A coolant pump is changed from the front of a running server cabinet, as a drawer of about 8 kg. Design its face. All positions are from the pump's centre, seen from the front, with x to the left.

The pump's front is 100 x 164 mm, with M5 threads 10 mm deep at x = ±40, y = ±70. It passes through an opening of 101.4 x 165 mm in the unit's panel, which your part must cover and stop against. A bought M8 jack screw seats the drawer; its ferrule is pressed into a 12 mm hole, and its nut in the panel is at x = 70, y = 18. A rod handle, 110 mm between its ends, goes upright on the centre line.

Drawers sit side by side at 140 mm pitch, and a screen begins at x = 88. A tap, 23 mm across, is at x = 70, y = -62. The coolant pushes the drawer out with up to 1 kN, along the pump's centre. Sheet guides behind the panel, fixed to it, run along both sides of the pump's 220 mm length and keep the drawer from swinging. 2,000 a year.

The 1 kN presses the pump against this face, and the jack screw that holds the face stands beside the pump, so the face needs an ear. It is 50 mm high and ends at x = 82, clear of the screen and 3 mm from the next drawer's face. The tap lies below it.

Where the ear leaves the plate, the jack screw acts 15 mm away: 1000 × 15 / (50 × 4² / 6) = 113 MPa. That is about half the yield of S235, so 4 mm plate will do. This counts on the guides: the screw is 70 mm from the line of the push, and they take that couple with about 1000 × 70 / 220 = 320 N at each end of the pump.

The main part is 110 x 176 mm. It covers the opening by 4 to 6 mm all round and stops on the panel. Four 5.5 mm holes take the pump's screws.

The plate is laser cut, the ferrule's 12 mm seat is reamed for its press fit, and the handle is welded on before powder coating.

The model, in FreeCAD:

```python
"""Pump front. The drawer's face, with an ear for its jack screw."""

import FreeCAD as App
import Part
from FreeCAD import Vector

SIDES = (-1, 1)
THICK = 4
PUMP = (100, 164)
PUMP_PITCH = 140
PUMP_SCREWS = [(a * 40, b * 70) for a in SIDES for b in SIDES]
JACK = (PUMP_PITCH / 2, 18)
JACK_HOLE = 12
JACK_EAR = (12, 50)

ear = Part.makeBox(
    JACK[0] + JACK_EAR[0],
    JACK_EAR[1],
    THICK,
    Vector(0, JACK[1] - JACK_EAR[1] / 2, -THICK),
)

width, height = PUMP[0] + 10, PUMP[1] + 12
plate = Part.makeBox(width, height, THICK, Vector(-width / 2, -height / 2, -THICK))
plate = plate.fuse(ear).removeSplitter()
plate = plate.makeFillet(4, [e for e in plate.Edges if e.BoundBox.ZLength > THICK / 2])

holes = [
    Part.makeCylinder(5.5 / 2, THICK + 2, Vector(x, y, -THICK - 1))
    for x, y in PUMP_SCREWS
]
holes.append(
    Part.makeCylinder(JACK_HOLE / 2, THICK + 2, Vector(JACK[0], JACK[1], -THICK - 1))
)

result = plate.cut(holes)
Part.show(result)
```
